We need the outer lengths of the two upright walls that form the hollow spine of a 160 t transporter. Measure y from the vehicle's middle and heights from the floor. The wall runs from y = 1,650, where it meets the middle length, to y = 3,850. It stands between the belly line at 80 and the deck's underside at 700. Floors join it along the bottom edge, over the whole length on the spine's inside and up to y = 2,750 on the outside, and cross walls meet it at y = 2,760 and 3,840. Hoses and cables up to 16 mm thick must cross it between y = 1,950 and 2,450, at heights from 140 to 460. Wheel units support the body at y = 1,100 and 3,300. Its share of the body's bending is up to 62 kN m, which pulls at the deck and presses at the belly. It works in a workshop and yard. Forty a year.

The wall is a deep beam with one opening, so a flat plate does the job. I use 20 mm S355, laser-cut to 2,200 x 620 mm; it is welded in and painted with the frame.

One window, 600 x 370 mm, is centred at y = 2,200 and height 300. It passes every hose and cable with room at the edges, and its 60 mm corners keep the stress down. It sits low, which leaves 215 mm of plate under the deck and only 35 mm below.

That lower strip is the point to check. Over the 495 mm between the strips' middles, 62 kN m is 125 kN, or 179 MPa in 35 x 20 mm. The floors welded along the edge share it, so the real figure is lower.

CAD program (build123d, mm):

```python
"""End spine web, drawn lying flat: x here is the brief's y, from the vehicle's middle, and y here is the height from the floor."""

from build123d import *

HEIGHT = 720
CLEARANCE = 80
PLATE = 20
DECK_Z = HEIGHT - PLATE
CELL = 1100  # length along the body of each wheel unit's space, and of each equipment space between them
BAYS = (-2 * CELL, 0, 2 * CELL)
SPLICE_Y, FRAME_Y = 1.5 * CELL, 3.5 * CELL
SPINE_WINDOW = (600, 370, 300)  # length, height, middle


def plate(x0, x1, y0, y1, windows=(), rounds=(), corner=0):
    """A rectangular blank with windows (x, y, width, height, radius) and round holes (x, y, diameter)."""
    with BuildSketch() as blank:
        with Locations(((x0 + x1) / 2, (y0 + y1) / 2)):
            RectangleRounded(x1 - x0, y1 - y0, corner) if corner else Rectangle(x1 - x0, y1 - y0)
        for x, y, w, h, r in windows:
            with Locations((x, y)):
                RectangleRounded(w, h, r, mode=Mode.SUBTRACT)
        for x, y, d in rounds:
            with Locations((x, y)):
                Circle(d / 2, mode=Mode.SUBTRACT)
    return blank.sketch


def window(y, size, r=60):
    return y, size[2], size[0], size[1], r


def end_spine_web_blank():
    return plate(SPLICE_Y, FRAME_Y, CLEARANCE, DECK_Z, [window(BAYS[2], SPINE_WINDOW)])


with BuildPart() as web:
    extrude(end_spine_web_blank(), PLATE)

result = web.part
```
